The lower half of a right robot arm closes the arm from below and ties it to a link that runs back to the pivot's lower bearing. Datum: pivot axis, z 0 at the underside of the arm's middle plate.

- Fixing points: A and B, 24 and 38 mm ahead of the pivot; C and D, 22° and 55° round an inward bend of radius 48 that starts 68 mm ahead.
- The upper half takes 2.9 mm thread-forming screws at all four, from z 0.5 to 11.
- The link bears at z −10.5 under A and B, and its own long screws pass through there. Its bearing is centred at z −18.5.
- The servo's case needs a radius of 12 mm free round the pivot.
- A sponge hand with a stretchy 25 mm bore covers the arm from 66° round the bend.
- Hand load: 5 N, 127 mm from the pivot.
- 20 a year.

The link's long screws clamp the whole arm at A and B, so this half needs only plain 3.4 mm holes there. C and D have their own screws. Their heads sink into 6.4 mm counterbores that leave 4 mm of plastic under them, so 13 mm screws reach well into the upper half and nothing stands out below.

The half is a PETG shell 10.5 mm deep with 1.6 mm walls. Bosses 10 mm across stand round the screws, and a flange 3 × 3 mm runs along the joint. The shell starts 15 mm ahead of the pivot, outside the circle that the servo's case needs, and ends 74° round the bend, inside the hand.

It prints on its underside. The layers then run along the arm, the direction in which the hand's load bends it. The counterbores open on the bed, so their steps are bridged; the flange needs support.

The model, in build123d:

```python
"""Right arm bottom, heading -y from the pivot axis and bending toward -x.

The underside of the middle plate, here called the core, is at z 0.5: every z is 0.5 more than in the brief.
"""

import functools
import math
from build123d import *

RIGHT, LEFT = SIDES = (1, -1)  # the +x and the -x side
Z = Vector(0, 0, 1)
BRIDGE = 0.4
PLAY = 0.3
M3_CLEAR = 3.4
M3_HEAD_ROOM = 6.4
ARM_TOP, ARM_HALF_T, CORE_T, ARM_WALL, ARM_EDGE = 15, 10.5, 4, 1.6, 2
ARM_EDGE_CUT = 0.6  # the rounded edge leaves the bed at 45 degrees
ARM_ROOT_R, ARM_HALF_W, ARM_STRAIGHT, ELBOW_R = 8.5, 12, 68, 48
ARM_BEND = 74
ARM_START = 15
FLANGE_START = 22
FLANGE_W = 3
FLANGE_T = 3
LINK_SCREWS = (24, 38)
ELBOW_SCREWS = (22, 55)
ARM_BOSS_D = 8
ARM_CLAMP = 4
CORE_TOP = ARM_TOP - ARM_HALF_T
CORE_BOTTOM = CORE_TOP - CORE_T
ARM_BOTTOM = CORE_BOTTOM - ARM_HALF_T


def block(x, y, z, mode=Mode.ADD):
    """A box between the limits given on each axis."""
    with Locations((min(x), min(y), min(z))):
        Box(*(max(span) - min(span) for span in (x, y, z)), align=Align.MIN, mode=mode)


def both(half):
    return -half, half


def polar(radius, angle):
    return radius * math.cos(math.radians(angle)), radius * math.sin(math.radians(angle))


def seat(at, out):
    """The place of a screw, insert or ring whose +z points that way."""
    return Plane(at, z_dir=out).location


def rod(at, along, d, length, mode=Mode.ADD):
    with Locations(seat(at, along)):
        Cylinder(d / 2, length, align=(Align.CENTER, Align.CENTER, Align.MIN), mode=mode)


def hole(at, along, d, depth, lead=0):
    """A hole from its mouth inward, with a lead-in or countersink of that depth."""
    rod(at, along, d, depth, Mode.SUBTRACT)
    if lead:
        with Locations(seat(at, along)):
            Cone(d / 2 + lead, d / 2, lead, align=(Align.CENTER, Align.CENTER, Align.MIN), mode=Mode.SUBTRACT)


def bridged_counterbore(at, along, head_d, depth, d, length):
    """A screw's hole that opens on the bed: its step prints as two crossed bridges."""
    hole(at, along, head_d, depth)
    hole(at, along, d, length)
    with Locations(seat(Vector(at) + along * depth, along)):
        block(both((head_d + PLAY) / 2), both((d + PLAY / 2) / 2), (0, BRIDGE), Mode.SUBTRACT)
        block(both((d + PLAY / 2) / 2), both((d + PLAY / 2) / 2), (0, 2 * BRIDGE), Mode.SUBTRACT)


def round_elbow(angle, out=0):
    """A point on the right arm's bend."""
    x, y = polar(ELBOW_R + out, -angle)
    return x - ELBOW_R, y - ARM_STRAIGHT


ARM_SCREWS = [(0, -along) for along in LINK_SCREWS] + [round_elbow(angle) for angle in ELBOW_SCREWS]


def arm_plan(grow=0, start=0, bend=ARM_BEND):
    """The right arm from above: it widens along the straight, then curves inward."""
    root, half = ARM_ROOT_R + grow, ARM_HALF_W + grow
    with BuildSketch() as plan:
        with BuildLine():
            for s in SIDES:
                Line((s * root, 0), round_elbow(0, s * half))
                ThreePointArc(*(round_elbow(angle, s * half) for angle in (0, bend / 2, bend)))
            Line(round_elbow(bend, half), round_elbow(bend, -half))
            ThreePointArc((-root, 0), (0, root), (root, 0))
        make_face()
        fillet(plan.vertices().sort_by_distance((*round_elbow(bend), 0))[:2], ARM_EDGE + 1)
        if start:
            with Locations((0, 0)):
                Rectangle(2 * ELBOW_R, 2 * start, mode=Mode.SUBTRACT)
    return plan.sketch


def arm_shell(split, way, plan):
    """A hollow half of the arm with its flange and bosses, from the core's face outward."""
    face = Pos(0, 0, split)
    with BuildPart() as shell:
        extrude(face * plan, ARM_HALF_T + ARM_EDGE_CUT, way)
        fillet(shell.faces().sort_by(Axis((0, 0, 0), way))[-1].edges(), ARM_EDGE)
        extrude(face * Pos(way * ARM_HALF_T) * plan, ARM_EDGE, way, mode=Mode.SUBTRACT)
        extrude(face * arm_plan(FLANGE_W, FLANGE_START), FLANGE_T, way)
        extrude(face * arm_plan(-ARM_WALL, LINK_SCREWS[0], ARM_BEND - 2), ARM_HALF_T - ARM_WALL, way, mode=Mode.SUBTRACT)
        for x, y in ARM_SCREWS:
            rod((x, y, split), way, ARM_BOSS_D + 2, ARM_HALF_T - 1)
    return shell.part


@functools.cache
def make_right_arm_bottom():
    shell = arm_shell(CORE_BOTTOM, -Z, arm_plan(0, ARM_START))
    with BuildPart() as bottom:
        add(shell)
        for x, y in ARM_SCREWS[:len(LINK_SCREWS)]:
            hole((x, y, CORE_BOTTOM), -Z, M3_CLEAR, ARM_HALF_T)
        for x, y in ARM_SCREWS[len(LINK_SCREWS):]:
            bridged_counterbore((x, y, ARM_BOTTOM), Z, M3_HEAD_ROOM, ARM_HALF_T - ARM_CLAMP, M3_CLEAR, ARM_HALF_T)
    return bottom.part


result = make_right_arm_bottom()
```
